A folded U-shaped hood behind a robot's turret is open at both ends. Design the end plate; the same plate must serve left and right.

Datum: the hood's rear face, at the level midway between the upper and lower screws that hold the box to the turret. This is 26 mm above the hood's mid-height. x runs toward the turret, y up.
- Hood, outside: roof at y = 72, floor at y = -124, corners of 4 mm radius. The roof reaches x = 139, the floor x = 95.
- In the plate's plane the turret's drum lies at x = 146. Its foot flange reaches back to x = 111, between y = -127 and -147.
- The gap between floor and flange should be screened from spatter.
- The plate is welded to the hood. Two M5 screws then tie it to an inner panel at x = 98, y = -34 and -110, and carry the earth connection.
- Two per robot, 600 a year.

A flat plate with no folds can be turned over, so one laser-cut shape of 2 mm DC01 serves both ends. It matches the hood's sheet, which makes an even weld.

The main outline follows the hood: 196 mm high and 139 mm deep, with the same 4 mm corners. It ends 7 mm short of the drum.

The hood's floor must stay above the flange, which would leave a slot open to spatter from the side. I therefore let the plate hang 18 mm below the floor as an apron. It stops at x = 106, about 5 mm short of the flange's rim, and reaches down most of the flange's height.

Two 5.5 mm holes take the M5 screws. Plate and hood are powder-coated together after welding, with the seats of these screws masked so that they make the earth contact.

CAD program (build123d, mm):

```python
"""Box side."""

import math
from functools import cache
from build123d import *

CLEAR = {3: 3.4, 5: 5.5, 6: 6.6, 8: 9, 10: 11, 12: 13.5, 16: 17.5, 20: 22}
SHEET, SHEET_R = 2, 2
PX = (1, 0, 0)
PY = (0, 1, 0)
PZ = (0, 0, 1)
UP = (Align.CENTER, Align.CENTER, Align.MIN)
CENTRE = [(0, 0)]


def grid(xs, ys):
    return [(x, y) for x in xs for y in ys]


def both(size):
    return (-size, size)


BOX_SEAT = 203
STANDOFF_L = 45
REAR_BOX_DEPTH = 130
REAR_BOX_H = 196
REAR_BOX_DROP = 26
BOX_APRON = (106, 18)
BACK_SCREWS = grid((13,), (-34, -110))
BOX_REACH = 196


def facing(x, y, z, normal):
    """A plane through a point, with its normal along the given axis."""
    return Plane((x, y, z), x_dir=PY if normal[0] else PX, z_dir=normal)


def boss(plane, d, height, draft=0, points=CENTRE, mode=Mode.ADD):
    with Locations(plane), Locations(*points):
        if draft:
            Cone(d / 2, d / 2 - height * math.tan(math.radians(draft)), height, align=UP, mode=mode)
        else:
            Cylinder(d / 2, height, align=UP, mode=mode)


def outline(corners, radius=0, circles=()):
    """A sketch through the corners, rounded, with circles (x, y, d) joined to it."""
    if sum(a[0] * b[1] - a[1] * b[0] for a, b in zip(corners, corners[1:] + corners[:1])) < 0:
        corners = corners[::-1]
    with BuildSketch() as shape:
        Polygon(*corners, align=None)
        if radius:
            fillet(shape.vertices(), radius)
        for x, y, d in circles:
            with Locations((x, y)):
                Circle(d / 2)
    return shape.sketch


REAR_BOX_REACH = BOX_SEAT + REAR_BOX_DEPTH + SHEET - BOX_REACH


@cache
def make_box_side():
    """x runs from the hood's face toward the turret, and y up."""
    (floor, roof), (apron, lower) = (y - REAR_BOX_DROP for y in both(REAR_BOX_H / 2)), BOX_APRON
    corners = [(0, floor - lower), (apron, floor - lower), (apron, floor), (REAR_BOX_REACH, floor), (REAR_BOX_REACH, roof), (0, roof)]
    with BuildPart() as side:
        extrude(outline(corners, SHEET + SHEET_R), amount=SHEET)
        boss(facing(REAR_BOX_DEPTH - STANDOFF_L, 0, 0, PZ), CLEAR[5], SHEET, points=BACK_SCREWS, mode=Mode.SUBTRACT)
    return side.part


result = make_box_side()
```
